This part carries a load wheel of a small forklift and stands still while the wheel turns. The wheel has two 6208 ball bearings, bore 40, with their middles 82 mm apart. It sits centrally between two 20 mm plates whose inner faces are 130 apart. Both plates have slots 40.5 wide, open downward, so that wheel and axle drop out together for service. The body's wall lies directly against the outer plate. On the free face of the inner plate goes an 8 mm keeper with a 9 mm hole on the axle's centre, which has to hold the axle endways. Count on 17.7 kN per wheel, indoors. 60 a year.

Bearings and slots both ask for a plain 40 mm pin, so I turn one from C45 with no shoulders; loose spacers can set the wheel's place. The diameter is 39.97, which slides into the bearings by hand.

Each bearing passes on 8.85 kN, 34 mm from the middle of its plate. That is 301 N m, and on a 40 mm section 48 MPa, so stiffness and the bearing's bore set the size, not strength.

The plates measure 170 over their outer faces. The pin is 168 long: flush with the inner plate's free face, where the keeper lies, and 2 short of the wall. An M8 thread, 18 deep, in the keeper's end takes its screw. Chamfers of 1 mm at both ends lead the pin into bearings and slots.

The model, in build123d:

```python
"""Wheel axle."""

from math import radians, tan
from build123d import *

HALF = 510  # half the body's width
WALL = 10
INSIDE = HALF - WALL
GUARD_Y = 330
AXLE_D = 40
PIN_FIT = 0.03
PITCH = {3: 0.5, 4: 0.7, 5: 0.8, 6: 1, 8: 1.25, 10: 1.5, 12: 1.75, 16: 2, 20: 2.5, 22: 1.5}
CUT = Mode.SUBTRACT
OVER = Rot(180, 0, 0)


def outline(corners):
    """A sketch through corners (x, y) or (x, y, radius)."""
    with BuildSketch() as shape:
        Polygon(*[c[:2] for c in corners], align=None)
        for x, y, r in (c for c in corners if len(c) == 3):
            fillet(shape.vertices().sort_by_distance((x, y, 0))[0], r)
    return shape.sketch


def turned(profile, mode=Mode.ADD):
    """Revolves corners (diameter, z) about z."""
    revolve(Plane.XZ * outline([(c[0] / 2, *c[1:]) for c in profile]), Axis.Z, mode=mode)


def drilled(d, depth, places, point=False):
    top = (Align.CENTER, Align.CENTER, Align.MAX)
    with Locations(*places):
        Cylinder(d / 2, depth, align=top, mode=CUT)
    if point:
        with Locations(*[p * Pos(0, 0, -depth) for p in places]):
            Cone(0, d / 2, d / 2 / tan(radians(59)), align=top, mode=CUT)


def tapped(d, depth, places):
    """Blind threads; the core hole goes three pitches deeper."""
    drilled(d - PITCH[d], depth + 3 * PITCH[d], places, point=True)
    drilled(d, depth, places)


with BuildPart() as part:
    d, end = AXLE_D - PIN_FIT, INSIDE - GUARD_Y - 2
    turned([(0, 0), (d - 2, 0), (d, 1), (d, end - 1), (d - 2, end), (0, end)])
    tapped(8, 18, [OVER])

result = part.part
```
